This ring steers a stacker's drive wheel and closes the gear case below it. Heights count from the case's top face, angles from one radial line.

Case: six M10 screws from below at radius 116 mm (0, 30, 150, 180, 240, 300°), two 8 mm dowels there (210, 330°). At 22 mm height: a slewing bearing, 240 mm outside, to be centred; twelve M8 screws on 217 mm, first at 15°. Its inner ring, 178 mm, stands still. A 40 mm motor shaft passes the middle with a 52 x 7 mm oil seal. Breather M10 x 1: radius 140 mm, 90°.

Pinion: module 3, 17 teeth, 184.5 mm away; 350 N·m peak on the ring.

Fixed above, at radius 140 mm: an inductive switch at -20°, 1.5 mm over the bearing's seat, which must change state at straight ahead; and a 16 mm pin at -116.4°, reaching 6 mm below that seat, which must stop steering at ±93°. 100 a year.

The centre distance gives 2 × 184.5 / 3 − 17 = 106 teeth. At 350 N·m the tooth force is 350 / 0.159 = 2.2 kN on a 22 mm face, light enough for tempered 42CrMo4 without hardening afterwards, so nothing warps. The ring is turned from a disc, hobbed and drilled.

A collar 4 mm high, bored 240.08 mm, centres the bearing. Inside it the face is sunk 1.5 mm over 190 mm, so the bearing's standing inner ring doesn't rub. The seal sits in a 52 mm bore with a 44 mm shoulder under it.

One milled groove does both other jobs. It is 16.5 mm wide and 8 mm deep, on radius 140 mm, and its centre line spans 186°. Its ends meet the pin at 93° each way. One end lies under the switch at straight ahead: metal on one side, groove on the other, so the controller knows at power-up which way to turn home. 7 mm of steel remain between groove and tooth roots.

The part in build123d (millimetres):

```python
"""Steering gear. Also the gear case's lid; its collar centres the slewing bearing. The half-circle groove is cam and end stop: the zero switch sees the groove on one side
of straight ahead and metal on the other, so the way home is always known; the groove's ends meet the steering stop. Here z counts from the floor: the case's top face is at z = 293, the bearing's seat at 315."""

import math
from build123d import *

RUN = 0.08
CASE_SCREW_R, CASE_SCREWS, CASE_DOWELS = 116, (0, 30, 150, 180, 240, 300), (210, 330)
STEER_M, STEER_TEETH, STEER_Z = 3, (17, 106), (293, 315)
STEER_BACKLASH = 0.15
SLEW = dict(bore=115, od=240, width=28, pitch=178, inner=139, outer=217)  # bolted crossed roller bearing
ZERO_R = 140
ZERO_ANGLE = -20
STEER_LOCK = 93
CAM_W = 16.5
CAM_DEPTH = 8
STEER_STOP_ANGLE = ZERO_ANGLE - STEER_LOCK - math.degrees(CAM_W / 2 / ZERO_R)
SLEW_COLLAR = (10, 4)
SEAL_BORE = 40
SEAL_OD = 52
SEAL_W = 7
BREATHER_R = 140


def polar(r, angle, at=(0, 0)):
    return at[0] + r * math.cos(math.radians(angle)), at[1] + r * math.sin(math.radians(angle))


def rod(d, at, way, length):
    return Solid.make_cylinder(d / 2, length, Plane(origin=at, z_dir=way))


def revolved(profile, chamfers=()):
    """A body of revolution about z from its half section (r, z); chamfers: (r, z, size) at its corners."""
    with BuildPart() as part:
        with BuildSketch(Plane.XZ) as section:
            with BuildLine():
                Polyline(*profile, close=True)
            make_face()
            for r, z, size in chamfers:
                chamfer(section.vertices().sort_by_distance((r, z, 0))[0], size)
        revolve(axis=Axis.Z)
    return part.part


def cut(shape, places=(Location(),)):
    """Takes shape out of the part at hand, at each place."""
    add([place * shape for place in places], mode=Mode.SUBTRACT)


def ring_of(diameter, count, start=0, at=(0, 0)):
    return [polar(diameter / 2, start + 360 * k / count, at) for k in range(count)]


def gear_outline(module, teeth, backlash):
    """Involute teeth of 20 degrees, one of them on +x."""
    pitch = module * teeth / 2
    base, root, tip = pitch * math.cos(math.radians(20)), pitch - 1.25 * module, pitch + module
    involute = lambda r: math.tan(math.acos(min(base / r, 1))) - math.acos(min(base / r, 1))
    half = lambda r: math.degrees((math.pi * module / 2 - backlash) / (2 * pitch) + involute(pitch) - involute(r))
    start = max(base, root)
    radii = [start + (tip - start) * k for k in (0, 0.15, 0.4, 0.7, 1)]
    edges = []
    for k in range(teeth):
        at, on = 360 * k / teeth, 360 * (k + 1) / teeth
        up, down = [polar(r, at - half(r)) for r in radii], [polar(r, at + half(r)) for r in radii[::-1]]
        edges += [Edge.make_spline([Vector(p) for p in up]), Edge.make_three_point_arc(up[-1], polar(tip, at), down[0]), Edge.make_spline([Vector(p) for p in down]),
                  Edge.make_three_point_arc(polar(root, at + half(start)), polar(root, (at + on) / 2), polar(root, on - half(start)))]
        if base > root:
            edges += [Edge.make_line(polar(root, at - half(start)), up[0]), Edge.make_line(down[-1], polar(root, at + half(start)))]
    return Face(Wire(edges))


SLEW_SCREWS = ring_of(SLEW["outer"], 12, 15)
STEER_SEAT_Z = STEER_Z[1] - 1.5

(z0, z1), (wall, height), seal = STEER_Z, SLEW_COLLAR, STEER_SEAT_Z - SEAL_W
seat, top = (SLEW["od"] + RUN) / 2, z1 + height
with BuildPart() as gear:
    with BuildSketch(Plane.XY.offset(z0)):
        add(gear_outline(STEER_M, STEER_TEETH[1], STEER_BACKLASH))
    extrude(amount=z1 - z0)
    add(revolved([(seat, z1), (SLEW["od"] / 2 + wall, z1), (SLEW["od"] / 2 + wall, top), (seat, top)], [(seat, top, 0.8)]))
    cut(revolved([(0, z0), (SEAL_BORE / 2 + 2, z0), (SEAL_BORE / 2 + 2, seal), (SEAL_OD / 2, seal), (SEAL_OD / 2, STEER_SEAT_Z - 0.8), (SEAL_OD / 2 + 0.8, STEER_SEAT_Z), (95, STEER_SEAT_Z), (95, z1), (0, z1)]))
    for d, points in ((8, SLEW_SCREWS), (10, [polar(CASE_SCREW_R, a) for a in CASE_SCREWS] + [(0, BREATHER_R)]), (8, [polar(CASE_SCREW_R, a) for a in CASE_DOWELS])):
        cut(rod(d, (0, 0, z0), (0, 0, 1), top - z0), [Pos(*p) for p in points])
    with BuildSketch(Plane.XY.offset(z1)):
        with BuildLine(mode=Mode.PRIVATE) as track:
            CenterArc((0, 0), ZERO_R, STEER_STOP_ANGLE - STEER_LOCK, 2 * STEER_LOCK)
        SlotArc(track.line.edge(), CAM_W)
    extrude(amount=-CAM_DEPTH, mode=Mode.SUBTRACT)

result = gear.part
```
